Please specify the pipe between two brass fittings at the front of a drone's spray lance. Both fittings have sockets of 18.1 mm bore, 10 mm deep, for silver brazing. The floors of the two sockets are 120 mm apart.

It carries water at 200 bar and 15 l/min, sometimes with detergent. The jet pushes back along it with 50 N. It will be knocked against walls and van doors, and stays wet for days. Weight at the front of the lance is unwelcome. 150 a year.

Pressure and knocks settle this one. Seamless 316 tube, 18 mm outside with a 2 mm wall, is a stock size and is simply sawn to 120 mm. It resists detergent and can be silver-brazed to brass.

At 200 bar the bore sees 20 x (81 + 49) / (81 - 49) = 81 MPa. Brazing leaves the steel soft, with a yield strength near 200 MPa, so there is more than twice in hand. The 50 N of recoil adds less than 1 MPa.

The 14 mm bore keeps the water at 1.6 m/s, so hardly any pressure is lost. The tube weighs about 95 g. It is painted once the fittings are on.

CAD program (CadQuery, mm):

```python
"""Lance extension."""

import cadquery as cq

LANCE_D = 18
LANCE_WALL = 2
UNION_Y = -671
HOLDER_Y = -807
BRAZE = 10
UNION_L = 36

EXTENSION_L = UNION_Y - UNION_L - HOLDER_Y + 2 * BRAZE
outer = LANCE_D
bore = LANCE_D - 2 * LANCE_WALL
length = EXTENSION_L

result = cq.Workplane("XY").circle(outer / 2).circle(bore / 2).extrude(length)
```
